- Job: carries the fuel bladder of a target drone, in its smooth liner, between two bulkheads.
- Datum: the front bulkhead's rear face, on the midplane. This bulkhead is 9 mm thick. The rear one is 4 mm thick, with its front face at x = 303.
- A 4 mm ring frame surrounds the liner, with its front face at x = 139. It is slid on from behind and needs a stop.
- The liner's flat bottom is 104 mm wide and is bonded on top. It drains through two 5 mm holes, 46 mm either side of the midplane and 12 mm from its rear end; these stay open.
- The hull's inside is about 53 mm from the midplane at the front end.
- 2.8 kg of fuel, at up to 5 g.
- Spilt petrol is possible. 150 a year.

Five g on the fuel is 137 N, spread over 303 mm. The longest free span, behind the ring, is about 160 mm. Treated as a simple beam 80 mm wide and 4 mm thick, it sees about 7 MPa, which is little for birch plywood. So 4 mm is enough, laser cut and sealed against petrol.

The width does two jobs. Behind the ring the floor is 80 mm wide, so its edge stays 3.5 mm inside the drain holes. Ahead of the ring it is 92 mm wide. The two shoulders stop the ring at the right station when it is pushed on from behind, with no jig for that position.

A tab 32 mm wide at each end passes through its bulkhead's full thickness, 9 mm in front and 4 mm behind. The tabs set the height and give the adhesive a keyed joint.

The model, in FreeCAD:

```python
"""Tank floor.

x runs aft from the propeller plane, so the brief's datum lies at x = 565; the underside is on z = 0.
GEAR_FRAME is the front bulkhead, PIN_FRAME the rear one and SPAR_FRAME the ring: front face, thickness.
"""

import FreeCAD as App
import Part
from FreeCAD import Vector


GEAR_FRAME = (556, 9)
SPAR_FRAME = (704.2, 4)
PIN_FRAME = (868, 4)
TANK_FLOOR = (GEAR_FRAME, PIN_FRAME, 4, (40, 40), 16)
TANK_FLOOR_SHOULDER = 46  # its half width ahead of the spar frame, whose ring stops there


def make_deck(deck, wider):
    """A deck (x, y) with a tab in the frame at each end; wider: a face that is added to it."""
    ahead, behind, t, (front, rear), tab = deck
    x0, x1 = sum(ahead), behind[0]
    reach = [min(frame[1], 9) for frame in (ahead, behind)]
    side = [(x0 - reach[0], tab), (x0, tab), (x0, front), (x1, rear), (x1, tab), (x1 + reach[1], tab)]
    piece = both_ways(side).extrude(Vector(0, 0, t))
    return piece.fuse(wider.extrude(Vector(0, 0, t))).removeSplitter()


def both_ways(side):
    """A face from the corners of its right side."""
    corners = [Vector(x, -y, 0) for x, y in side] + [Vector(x, y, 0) for x, y in side[::-1]]
    return Part.Face(Part.makePolygon(corners + corners[:1]))


result = make_deck(TANK_FLOOR, wider=both_ways([(sum(GEAR_FRAME), TANK_FLOOR_SHOULDER), (SPAR_FRAME[0], TANK_FLOOR_SHOULDER)]))
Part.show(result)
```
